To tension a belt, the mower's alternator is pushed along a flat steel plate by an M8 screw. I need the fixed abutment for that screw.

The plate's top is the datum for height. The alternator's round foot is 14 mm thick; its front face stands 22 mm behind your piece at mid-travel and moves 12 mm either way. The screw, a standard hexagon one 50 mm long with a 13 mm head, points rearward and presses on that face. A locknut of the same width across flats goes on it ahead of your piece.

Pushing force: at most 500 N. The place is greasy and shakes with the engine. 500 a year.

Screw height is the choice that matters. A 13 mm hexagon is 7.5 mm from axis to corner, so an axis 9 mm above the plate lets head and nut turn with 1.5 mm to spare. It still meets the 14 mm foot squarely.

The lug is a small upright plate of 6 mm S235, laser cut, then drilled and tapped M8. The thread in the lug saves a second nut, and the locknut pulls against its front face.

It is welded along its lower edge, 32 mm long, and tapers to 24 mm at the top, 20 mm up. The weld is a 3 mm fillet along the rear face and round both ends. The front face stays bare, as a fillet there would foul the locknut, whose corners pass 1.5 mm above the plate. At 500 N the foot sees 500 × 9 = 4.5 N m, about 23 MPa. That tips the lug forward over its front edge and pulls on the rear weld with 4500 / 6 = 750 N, about 11 MPa in its 2.1 mm throat. The upper corners are rounded to 6 mm.

The model, in FreeCAD:

```python
"""Jack lug, drawn lying down: y is the height above the plate's top, and z points to the rear from the front face."""

import FreeCAD as App
import Part
from FreeCAD import Vector

LUG_T = 6
JACK_UP = 9

top = 2 * JACK_UP + 2
corners = [(-16, 0), (16, 0), (12, top), (-12, top)]
points = [Vector(x, y, 0) for x, y in corners]
lug = Part.Face(Part.makePolygon(points + points[:1])).extrude(Vector(0, 0, LUG_T))

# the two upright edges at the top corners
upper = [
    e for e in lug.Edges
    if abs(e.CenterOfMass.y - top) < 0.01 and abs(e.CenterOfMass.z - LUG_T / 2) < 0.01
]
lug = lug.makeFillet(6, upper)

lug = lug.cut(Part.makeCylinder(8 / 2, LUG_T + 2, Vector(0, JACK_UP, -1)))

result = lug
Part.show(result)
```
